We need the rod that carries a servo's motion to a tilting control plate on a drone's rotor head. Take the centre of the ball on the servo horn as datum. At neutral, the ball on the plate is 56 mm away along the rod's axis. A bought plastic ball link sits on each ball. Its end face is 19 mm from the ball's centre, 6.7 mm across inside the chamfer of a 7.5 mm shank, and tapped M4, 10 mm deep.

Between 23 and 27 mm from the datum the linkage passes a 14 mm hole in a fixed plate, and sways up to 2.4 mm to the side there. The servo stalls at 3.5 N m, and at the end of its travel the horn's lever is down to 8.5 mm, so the rod may see 410 N, push or pull, reversing with every command. The links are screwed up tight on the bench, before the linkage goes in. Outdoor use, dry. 800 a year.

The two links take up 38 of the 56 mm, so the body is 18 mm long between shoulders. Buckling doesn't matter: even a 3 mm aluminium rod over the whole 56 mm between the balls would take about 890 N. The weakest place is the stud. An M4 thread with a turned relief is 3.0 mm thick at the root, or 7.1 mm², so 410 N gives 58 MPa. 7075 aluminium keeps the linkage light, but the load reverses, and over hundreds of millions of reversals it stands only about 160 MPa. Sharp corners in the relief can triple the stress to 174 MPa, and a stud might crack in time. So these corners have a 0.4 mm radius: the factor is then about 1.9, and the stress 110 MPa. At the shoulder the radius spreads to 3.8 mm across, and the bore of the link's thread is only 3.2 mm. Each link therefore gets a 4.2 mm countersink before it is screwed on, or its edge would ride on the radius and hold it off the shoulder.

The body is 8 mm across. That gives each link a full shoulder to tighten against, and with 2.4 mm of sway it still clears the 14 mm hole by 0.6 mm. Each stud is 8 mm long, so it doesn't bottom in the 10 mm thread.

A spanner finds no hold on the round body, so a 2 mm cross hole near one end takes a tommy bar. The rod is turned from both ends and cross drilled in a jig.

The part in FreeCAD (millimetres):

```python
"""Push rod. z = 0 is the shoulder at the servo's end, 19 mm from the centre of the horn's ball; z points to the tilting plate."""

import math
import FreeCAD as App
import Part
from FreeCAD import Vector

PITCH = {2.5: 0.45, 3: 0.5, 4: 0.7, 8: 1.25, 12: 1.75}  # ISO 261 coarse threads
LEAD = -0.6  # chamfer on the ends of the body
RELIEF_R = 0.4  # corners of the thread reliefs, where a stud would crack if they were sharp
SWASH_LEVEL = 62
BALL_LINK_L = 19
PUSH_ROD_D, LINK_THREAD, STUD_L, TOMMY_D = 8, 4, 8, 2
HORN_SPREAD = 6


def half_section(*corners):
    """The face of a turned piece through square corners (diameter, z, edge); a positive edge is a radius, a negative one a chamfer."""
    points = [Vector(d / 2, 0, z) for d, z, *_ in corners]
    edges = []
    start = last = points[0]
    for i, corner in enumerate(corners[1:], 1):
        point = points[i]
        if len(corner) == 3:
            size = abs(corner[2])
            back = (points[i - 1] - point).normalize()
            ahead = (points[(i + 1) % len(points)] - point).normalize()
            before, after = point + back * size, point + ahead * size
            edges.append(Part.LineSegment(last, before).toShape())
            if corner[2] > 0:
                middle = point + (back + ahead) * (size * (1 - math.sqrt(0.5)))
                edges.append(Part.Arc(before, middle, after).toShape())
            else:
                edges.append(Part.LineSegment(before, after).toShape())
            last = after
        else:
            edges.append(Part.LineSegment(last, point).toShape())
            last = point
    edges.append(Part.LineSegment(last, start).toShape())
    return Part.Face(Part.Wire(edges))


def stud(thread, root, tip, pitch=None):
    """Corners of a turned thread with its relief, from the shoulder at root to the axis at tip."""
    pitch = pitch or PITCH[thread]
    way, relief = math.copysign(1, tip - root), round(thread - 1.4 * pitch, 1)
    width = 1.3 if pitch < 1 else 2 if pitch < 1.5 else 3.15
    return [(relief, root, RELIEF_R), (relief, root + way * width, RELIEF_R), (thread, root + way * width), (thread, tip, -0.7 * pitch), (0, tip)]


PUSH_ROD_L = SWASH_LEVEL - HORN_SPREAD - 2 * BALL_LINK_L

profile = half_section(*stud(LINK_THREAD, 0, -STUD_L)[::-1], (PUSH_ROD_D, 0, LEAD), (PUSH_ROD_D, PUSH_ROD_L, LEAD), *stud(LINK_THREAD, PUSH_ROD_L, PUSH_ROD_L + STUD_L))
rod = profile.revolve(Vector(0, 0, 0), Vector(0, 0, 1), 360)
tommy_hole = Part.makeCylinder(TOMMY_D / 2, 2 * PUSH_ROD_D, Vector(-PUSH_ROD_D, 0, PUSH_ROD_L / 4), Vector(1, 0, 0))

result = rod.cut(tommy_hole)
Part.show(result)
```
